Needed: 5,000 chimneys a year for a wooden toy steam locomotive. The chimney is the toy's highest point and the first thing a child grabs.

- It stands on a level beech cylinder 52 mm across, in an upright, flat-bottomed hole 19 mm across and 12 mm deep at the crown.
- The crown is 105 mm above the floor, and the toy must stay under 160 mm.
- It must bear 90 N, upward or sideways, at its top.
- It may not come loose, since it would fit in a child's mouth.
- The shape should suggest an old engine with a flared stack, and no gap may show at the barrel.

A flared stack means a head wider than its neck, which is also what fingers pull on, so the foot has to be sound. I turn the whole chimney from one beech rod with the grain upright; there is no joint between head and foot.

The foot fills the hole at 18.9 mm and stays cylindrical up to the crown, so the hole is covered where its rim drops 1.8 mm at the flanks. It is 11.5 mm long, with a 1 mm lead-in. Glue flutes are pressed into the lowest 9.5 mm, just below the rim. Even at the flanks, 8.7 mm of contact holds π × 18.9 × 8.7 × 2 MPa ≈ 1 kN.

The neck tapers to 16.5 mm, then a cone opens to a 27 mm head. The top is 40 mm above the crown, 145 mm from the floor. Pulled sideways there with 90 N, the root carries 90 × 40 / 663 mm³ = 5.4 MPa.

The part in FreeCAD (millimetres):

```python
"""Chimney."""

import math
import FreeCAD as App
import Part
from FreeCAD import Vector

EDGE = 1  # radius of rounded edges; the others are broken in the sanding drum
GLUE = 0.1  # play of a glued tenon or peg
GLUE_ROOM = 0.5  # room beyond the end of a tenon
KNURL_DEPTH, KNURL_R, KNURL_PITCH = 0.25, 0.8, 2  # flutes pressed into every tenon and peg, which hold glue and let air out
LEAD_IN = 1  # chamfer of a tenon or peg
SOCKET = 12
CHIMNEY_H = 40
FOOT_D = 19
NECK_D = 16.5
NECK_H = 22
CONE_D, CONE_H, CAP_D = 20.5, 8, 27
FOOT = SOCKET - GLUE_ROOM  # the chimney stands in a socket of its own full diameter
CHIMNEY_FLUTES = 9.5


def glue_flutes(end, d, length):
    """The flutes round a tenon, seen from its end."""
    count = 4 * round(math.pi * d / KNURL_PITCH / 4)
    r = d / 2 - KNURL_DEPTH + KNURL_R
    flutes = []
    for i in range(count):
        a = math.radians((i + 0.5) * 360 / count)
        centre = end + Vector(r * math.cos(a), r * math.sin(a), 0)
        flutes.append(Part.makeCylinder(KNURL_R, length, centre))
    return flutes


foot, cap = (FOOT_D - GLUE) / 2, CAP_D / 2
outline = Part.makePolygon([
    Vector(cap - EDGE, 0, CHIMNEY_H),
    Vector(0, 0, CHIMNEY_H),
    Vector(0, 0, -FOOT),
    Vector(foot - LEAD_IN, 0, -FOOT),
    Vector(foot, 0, -FOOT + LEAD_IN),
    Vector(foot, 0, 0),
    Vector(NECK_D / 2, 0, NECK_H),
    Vector(CONE_D / 2, 0, NECK_H),
    Vector(cap, 0, NECK_H + CONE_H),
    Vector(cap, 0, CHIMNEY_H - EDGE),
])
bend = EDGE * math.sqrt(0.5)
rounding = Part.Arc(
    Vector(cap, 0, CHIMNEY_H - EDGE),
    Vector(cap - EDGE + bend, 0, CHIMNEY_H - EDGE + bend),
    Vector(cap - EDGE, 0, CHIMNEY_H),
).toShape()
profile = Part.Face(Part.Wire(outline.Edges + [rounding]))
chimney = profile.revolve(Vector(0, 0, 0), Vector(0, 0, 1), 360)
flutes = glue_flutes(Vector(0, 0, -FOOT), 2 * foot, CHIMNEY_FLUTES)

result = chimney.cut(flutes)
Part.show(result)
```
